The interface board of a tape drive sled hangs under a shelf, with its underside exposed when the sled is handled. Cover and screen that underside.

Datum: the board's rear left corner, seen from above, in mm. The board is 51 wide, 166 long and 1.6 thick. A contact tongue runs on from its front edge and must stay bare. Three 3.2 holes lie at (44.5, 36.5), (44.5, 142.5) and (22.5, 142.5), each under a standoff with an M3 thread 8 deep.

Keep 2 clear under the board for solder joints. The bay has a ledge 4 below the board and a side wall 2 beyond its right edge; nothing may touch either. Near the rear, a cable grommet ends 1.7 short of the board's left edge. The only load is handling. 20,000 a year.

Only 4 mm is free below the board, and 2 mm of that belongs to the solder joints. A flat sheet on loose spacers adds three parts, and its pan heads would reach 2 + 0.8 + 2.4 = 5.2 mm down, into the ledge. I emboss the spacers into the sheet instead.

The shield is a shallow channel of 0.8 mm galvanised steel from a progressive die. Three round seats, 6 mm across at the top, rise 2.4 mm to the board. The whole part is then 3.2 mm deep and clears the ledge by 0.8 mm. An M3 pan head, 5.6 mm wide and 2.4 mm high, sits inside each seat and ends flush with the sheet. The same screws hold board and shield, through 3.4 mm holes.

The long edges turn up as far as the board's underside and stiffen the sheet. The right one stands 1.4 mm beyond the board, inside the 2 mm allowed. The left one, if flush with the board's edge, would touch the board from below, in the room kept for solder joints, where its bare steel can short a track. So the sheet runs 1.2 mm past the board on the left; that edge stands 0.4 mm clear beside the board and 0.5 mm clear of the grommet. The shield is 166 mm long, so the tongue stays bare.

The part in FreeCAD (millimetres):

```python
"""Board shield, in the sled's coordinates: the board's rear left corner is at (151, 5), its underside at z = 24.1, and z points up."""

import FreeCAD as App
import Part
from FreeCAD import Vector

SHELF = 37.7
STANDOFFS, STANDOFF_L = [(195.5, 41.5), (195.5, 147.5), (173.5, 147.5)], 12
CARD_X = (151, 202)
CARD_Y = (5, 171)
CARD_T = 1.6
CARD_TOP = SHELF - STANDOFF_L
CARD_Z = CARD_TOP - CARD_T
SHIELD_T, SHIELD_DIMPLE = 0.8, (6, 2.4, 3.4)


def rounded_box(x0, x1, z, r):
    """Box along the board, up to its underside, with the two long bottom edges rounded."""
    box = Part.makeBox(x1 - x0, length, CARD_Z - z, Vector(x0, CARD_Y[0], z))
    edges = [e for e in box.Edges if e.BoundBox.ZMax < z + 0.01 and e.BoundBox.XLength < 0.01]
    return box.makeFillet(r, edges)


def dimples(sheet, places, z, t, d, h, hole):
    """Round embosses that rise from a sheet whose underside is at z."""
    for x, y in places:
        sheet = sheet.fuse(Part.makeCone(d / 2 + h, d / 2, h, Vector(x, y, z + t)))
        sheet = sheet.cut(Part.makeCone(d / 2 + h, d / 2, h, Vector(x, y, z)))
        sheet = sheet.cut(Part.makeCylinder(hole / 2, t + h, Vector(x, y, z)))
    return sheet.removeSplitter()


t = SHIELD_T
z, (x0, x1) = CARD_Z - SHIELD_DIMPLE[1] - t, (CARD_X[0] - 1.2, CARD_X[1] + 1.4)  # both turned-up edges stand beside the board
length = CARD_Y[1] - CARD_Y[0]

inside = rounded_box(x0 + t, x1 - t, z + t, t)
shield = rounded_box(x0, x1, z, 2 * t).cut(inside)
shield = dimples(shield, STANDOFFS, z, t, *SHIELD_DIMPLE)

result = shield
Part.show(result)
```
